Job: the stopper of a 100 ml glass vessel that receives a measured dose and is then emptied by nitrogen. Three 1/8 inch (3.2 mm) tubes pass through it: dose in, gas, and a dip tube to the bottom.

With z 0 at the glass lip, the neck is GL45 with a 30 mm bore. An open screw cap presses down from z 3 and has a 34 mm aperture, 3 mm thick; its thread crests leave 42.7 mm. The tube fittings are 1/4-28 flat-bottom types with 8 mm hexagons. They seal with a ferrule on a flat floor 8 mm below the port's mouth, and must be reached from above the cap.

Working pressure is 1 bar, 1.35 bar if a regulator fails. The liquids are DMF and piperidine. Make 100 a year.

PTFE stands both liquids and is soft enough to seal on the glass lip without a gasket. The piece is round apart from its ports, so it is turned from rod, and the three ports are cut on the mill.

A rim 42 mm across and 3 mm thick lies between lip and cap, and passes the cap's thread crests. At 1.35 bar the bore pushes it up with 0.135 x 707 = 95 N, which the cap takes through the rim. A 28.8 mm spigot, 3 mm deep, centres the stopper in the neck.

The ports need 8 mm of depth, more than the rim has. So a 33.5 mm head rises through the aperture to z 11, which also brings the fittings above the cap. Below each port's floor 6 mm of PTFE remain to carry the ferrule.

The ports lie on a 17 mm circle, 120 degrees apart. That puts them 14.7 mm from each other, enough to turn the 8 mm hexagons. Each continues as a 3.2 mm hole, so the tubes run through unbroken.

CAD program (CadQuery, mm):

```python
"""Transfer insert."""

import cadquery as cq

TAP_DRILL = {2.5: 2.05, 3: 2.5, 4: 3.3, 5: 4.2, 6: 5, 6.35: 5.5, 9.73: 8.8}
PORT = 6.35
PORT_DEEP = 6.5
PORT_FLOOR = 8
TUBE = 3.2
GL45 = (45, 30, 54, 25, 34)
INSERT_RIM, INSERT_TOP, INSERT_PORT_R = 3, 11, 8.5
RIM_UNDER = 3  # a stopper's rim is so much less across than the neck's thread, and passes the crests of a DIN 168 cap (42.7 for GL45)


def turned(*profile):
    """Revolves an outline of (diameter, z) about z."""
    return (
        cq.Workplane("XZ")
        .polyline([(d / 2, z) for d, z in profile])
        .close()
        .revolve(360, (0, 0, 0), (0, 1, 0))
    )


def liquid_ports(places):
    """1/4-28 flat-bottom ports: the floor is the seat of the fitting's ferrule."""
    return places.cboreHole(TAP_DRILL[PORT], PORT, PORT_DEEP, PORT_FLOOR)


def insert_outline(neck, top, spigot):
    """A PTFE stopper: its rim lies on the glass under an open screw cap, and its head, if it has one, stands in the cap's aperture."""
    thread, bore, _, _, aperture = neck
    head = [(aperture - 0.5, INSERT_RIM), (aperture - 0.5, top - 0.5), (aperture - 1.5, top)] * (top > INSERT_RIM)
    return [(0, -spigot), (bore - 2.2, -spigot), (bore - 1.2, 0.5 - spigot), (bore - 1.2, 0), (thread - RIM_UNDER, 0), (thread - RIM_UNDER, INSERT_RIM), *head, (0, top)]


def insert_ports(body, count):
    return (
        body.faces(">Z")
        .workplane(origin=(0, 0, INSERT_TOP))
        .polarArray(INSERT_PORT_R, 0, 360, count)
    )


INSERT_SPIGOT = 3
ports = 3

stopper = turned(*insert_outline(GL45, INSERT_TOP, INSERT_SPIGOT))
stopper = liquid_ports(insert_ports(stopper, ports))
stopper = insert_ports(stopper, ports).hole(TUBE)

result = stopper
```
